One piece forms the left and right legs of an aircraft's landing gear, passing under its belly. The datum is the middle of its top, on the centre line.

- Two saddles for a round 12 mm member hold it at 70 mm either side, each with one upright M3 bolt through it.
- The skids' centre lines lie 260 mm either side and 258.5 mm below. The feet stand 27 mm further forward than the top.
- A fitting joins each leg to its skid. Its shoulder meets the leg's end 12 mm from the skid's centre line, and its spigot fits a 10 mm bore.
- A landing pushes each foot up with 123 N and must leave no lasting bend. The legs are the only springs.
- A payload 200 mm wide hangs between the legs.
- 800 a year.

The saddles and fittings ask for a 12 x 1 mm tube. The worst place is the bolt hole, 190 mm inside the foot: 123 x 0.19 = 23 N m. With the hole through its top and bottom the tube has about 58 mm³ left, so it sees roughly 400 MPa. 6061-T6 yields near 275, so I take 7075-T6 at about 500.

That alloy dislikes tight bends. The top stays straight to 76 mm, past both bolts. A knee of 90 mm radius, 7.5 diameters, then turns down by 30 degrees, and a wide bow of 260 mm radius adds 49. The last 62 mm is straight, for the fitting's spigot. The wide shape keeps the legs out of the payload's room.

All bends lie in one plane. The whole arch leans by 6 degrees to bring its feet forward, so the two bolt holes are drilled 6 degrees off that plane, to stand upright when it is mounted. It is anodised black.

The model, in CadQuery:

```python
"""Arch. Its flat top lies in two saddles under the belly, and one bolt goes through it at each."""

import math
import cadquery as cq

ARM_Z = 305  # arm axes over the floor
M3_CLOSE = 3.2
BELLY_DEPTH = 34
ARCH_D = 12
ARCH_WALL = 1
SKID_D = 10
ARCH_SPLAY = 6
ARCH_FLAT, KNEE_R, KNEE_ANGLE, BOW_R, BOW_ANGLE = 76, 90, 30, 260, 49  # the knee is rolled to 7.5 diameters, which the hard alloy bears
GEAR_BOLT_X = 70
SADDLE_CROWN = 1.5
TEE_SHOULDER = 12
SKID_Z = SKID_D / 2
ARCH_Z = ARM_Z - BELLY_DEPTH - SADDLE_CROWN - ARCH_D / 2


def sin(degrees):
    return math.sin(math.radians(degrees))


def cos(degrees):
    return math.cos(math.radians(degrees))


SIDES = (-1, 1)
ARCH_HOLES = cq.Plane(origin=(0, 0, 0), xDir=(1, 0, 0), normal=(0, -sin(ARCH_SPLAY), cos(ARCH_SPLAY)))  # upright once the arch is splayed
LEG_ANGLE = KNEE_ANGLE + BOW_ANGLE
BOW_END_DROP = KNEE_R * (1 - cos(KNEE_ANGLE)) + BOW_R * (cos(KNEE_ANGLE) - cos(LEG_ANGLE))
SKID_DROP = (ARCH_Z - SKID_Z) / cos(ARCH_SPLAY)
LEG_L = (SKID_DROP - BOW_END_DROP) / sin(LEG_ANGLE) - TEE_SHOULDER

knee_x = ARCH_FLAT + KNEE_R * sin(KNEE_ANGLE)
knee_z = -KNEE_R * (1 - cos(KNEE_ANGLE))
bow_x = knee_x + BOW_R * (sin(LEG_ANGLE) - sin(KNEE_ANGLE))
bow_z = -BOW_END_DROP
leg_x = bow_x + LEG_L * cos(LEG_ANGLE)
leg_z = bow_z - LEG_L * sin(LEG_ANGLE)

centre_line = (
    cq.Workplane("XZ")
    .moveTo(-leg_x, leg_z)
    .lineTo(-bow_x, bow_z)
    .tangentArcPoint((-knee_x, knee_z), relative=False)
    .tangentArcPoint((-ARCH_FLAT, 0), relative=False)
    .lineTo(ARCH_FLAT, 0)
    .tangentArcPoint((knee_x, knee_z), relative=False)
    .tangentArcPoint((bow_x, bow_z), relative=False)
    .lineTo(leg_x, leg_z)
    .wire()
)
foot = cq.Plane(origin=(-leg_x, 0, leg_z), xDir=(0, 1, 0), normal=(cos(LEG_ANGLE), 0, sin(LEG_ANGLE)))
arch = (
    cq.Workplane(foot)
    .circle(ARCH_D / 2)
    .circle(ARCH_D / 2 - ARCH_WALL)
    .sweep(centre_line)
)
bolts = (
    cq.Workplane(ARCH_HOLES)
    .pushPoints([(i * GEAR_BOLT_X, 0) for i in SIDES])
    .circle(M3_CLOSE / 2)
    .extrude(ARCH_D, both=True)
)

result = arch.cut(bolts)
```
